We need the large wheel of the third reduction in a servo's gear train. Measure heights from its lower face.

A steel pinion drives it: 12 teeth, module 0.3, shift +0.3, centre distance 9.0, with teeth reaching up to 2.0. The reduction is 4:1. At stall the wheel passes on 0.35 N m, at about 210 rpm when running free. It is pressed onto its own pinion from above. That pinion's 13 toothed stubs measure 5.29 across and 1.5 long, starting at the lower face.

A fixed thrust boss, 3.6 across, comes down on the axis to 1.75 above the lower face. Further out, a bearing housing overlaps the wheel at 2.3, and the wheel can rise 0.05. Below, another gear passes at 0.5. It runs in grease. One per servo, 500,000 servos a year.

A 4:1 ratio from 12 teeth gives 48, with a shift of -0.25 to suit the centres. The tooth force at stall is 0.35 / 0.0072 = 49 N. I use the height that is free and make the teeth 2.0 wide: 49 / (2 × 0.3 × 0.4) = 204 MPa. Brass C360 holds that and turns and hobs quickly, though it will wear if stalled for long.

The thrust boss comes down to 1.75, lower than the top of a flat 2 mm disc. The upper face therefore has a dish, 12 across and 0.5 deep, which lets the boss in. It leaves a web of 1.5, the full length of the stubs, and a 0.75 rim under the tooth roots.

The bore is reamed to 5.2, so the hard steel stubs bite 0.045 into the brass on each side and carry the torque without a key.

The part in build123d (millimetres):

```python
"""Third wheel."""

from collections import namedtuple
from math import acos, cos, pi, radians, sin, tan
from build123d import *

Teeth = namedtuple("Teeth", "count module shift backlash")
PRESSURE_ANGLE = 20
WHEEL_2 = WHEEL_3 = Teeth(48, 0.3, -0.25, 0.01)
WHEEL_3_WIDE, WHEEL_3_BORE, DISH_D, DISH_DEEP = 2, 5.2, 12, 0.5
DOWN = (Align.CENTER, Align.CENTER, Align.MAX)


def tip_diameter(teeth):
    return teeth.module * (teeth.count + 2 + 2 * teeth.shift)


def tooth_outline(teeth):
    """Involute teeth, the first centred on +X."""
    pressure = radians(PRESSURE_ANGLE)
    pitch = teeth.module * teeth.count / 2
    base, tip = pitch * cos(pressure), tip_diameter(teeth) / 2
    root = tip - 2.25 * teeth.module
    thick = teeth.module * (pi / 2 + 2 * teeth.shift * tan(pressure)) - teeth.backlash
    start = max(base, root)

    def flank(r, side, middle):
        roll = acos(min(base / r, 1))
        angle = middle + side * (thick / (2 * pitch) + tan(pressure) - pressure - tan(roll) + roll)
        return r * cos(angle), r * sin(angle)

    radii = [start + (tip - start) * k / 4 for k in range(5)]
    step = 2 * pi / teeth.count
    with BuildSketch() as outline:
        with BuildLine():
            for middle in (k * step for k in range(teeth.count)):
                for side in (-1, 1):
                    Spline([flank(r, side, middle) for r in radii])
                    if root < base:
                        Line(flank(root, side, middle), flank(base, side, middle))
                RadiusArc(flank(tip, -1, middle), flank(tip, 1, middle), -tip)
                RadiusArc(flank(root, 1, middle), flank(root, -1, middle + step), -root)
        make_face()
    return outline.sketch


def plain_wheel(teeth, wide, bore):
    with BuildPart() as wheel:
        extrude(tooth_outline(teeth), wide, dir=(0, 0, 1))
        Hole(bore / 2)
    return wheel.part


with BuildPart() as wheel:
    add(plain_wheel(WHEEL_3, WHEEL_3_WIDE, WHEEL_3_BORE))
    with Locations((0, 0, WHEEL_3_WIDE)):
        Cylinder(DISH_D / 2, DISH_DEEP, align=DOWN, mode=Mode.SUBTRACT)

result = wheel.part
```
